- Holds one end of a free loop of motor leads beside a robot's wrist, so that they flex only in that loop.
- Mounts on a flat, vertical face with two M4 screws, one 14 mm above the other.
- From the lower screw, the clip's M4 screw sits 100 mm up and 12 mm forward. The clip lies on the post's outer face and its screw goes in from outside.
- The clip must not turn or sway noticeably as the leads bend. Allow for a 20 N tug in any direction.
- Indoor use, dust and drips.
- 300 pieces a year.

All three screws are parallel and can pass through one plate, so a flat strip will do, and laser cutting needs no tool.

The outline is the slim triangle through the three screw centres, widened by 10 mm all round. Each hole gets a broad rim, and the post leans forward to the clip without a bend.

A sideways tug is the worst case. The lever from the upper screw is 86 mm, so 20 N gives 1.7 N m. Across that screw's hole about 17 mm of width remains; in 3 mm sheet that is 17 × 3² / 6 = 26 mm³, or about 67 MPa. S235 carries this easily.

The thickness also gives the clip's M4 screw four turns of thread, so no loose nut is needed behind the post. The two lower holes are Ø4.5 mm clearance holes. Powder coat keeps rust off.

CAD program (build123d, mm):

```python
"""Lead post. x runs forward and y up from the wrist's pivot, which lies 108 behind the lower screw and 2 below it; z = 0 is the outer face, where the clip lies."""

from build123d import *

WRIST_REACH = 108
CLEARANCE = {3: 3.4, 4: 4.5, 5: 5.5, 6: 6.6, 8: 9, 10: 11, 16: 18}
LEAD_POST_T, LEAD_POST_SCREWS, LEAD_POST_CLIP = 3, [(WRIST_REACH, 2), (WRIST_REACH, 16)], (WRIST_REACH + 12, 102)  # thickness, the two mounting screws, and the clip's screw
CUT = Mode.SUBTRACT


def cut_at(plane, points, cutter):
    """Takes the cutter out of the part in hand at each point of the plane."""
    with Locations(*(plane.location * Pos(*p) for p in points)):
        add(cutter, mode=CUT)


def level(z, down=False):
    return Plane((0, 0, z), x_dir=(1, 0, 0), z_dir=(0, 0, -1 if down else 1))


def disc(r, z0, z1, at=(0, 0)):
    return Solid.make_cylinder(r, abs(z1 - z0), Plane((*at, min(z0, z1))))


def lead_post_outline():
    with BuildSketch(mode=Mode.PRIVATE) as outline:
        Polygon(LEAD_POST_SCREWS[0], LEAD_POST_CLIP, LEAD_POST_SCREWS[1], align=None)
        offset(amount=10)
        with Locations(*LEAD_POST_SCREWS):
            Circle(CLEARANCE[4] / 2, mode=CUT)
    return outline.sketch


with BuildPart() as post:
    extrude(lead_post_outline(), amount=LEAD_POST_T, dir=(0, 0, 1))
    cut_at(level(0), [LEAD_POST_CLIP], disc(2, 0, LEAD_POST_T))

result = post.part
```
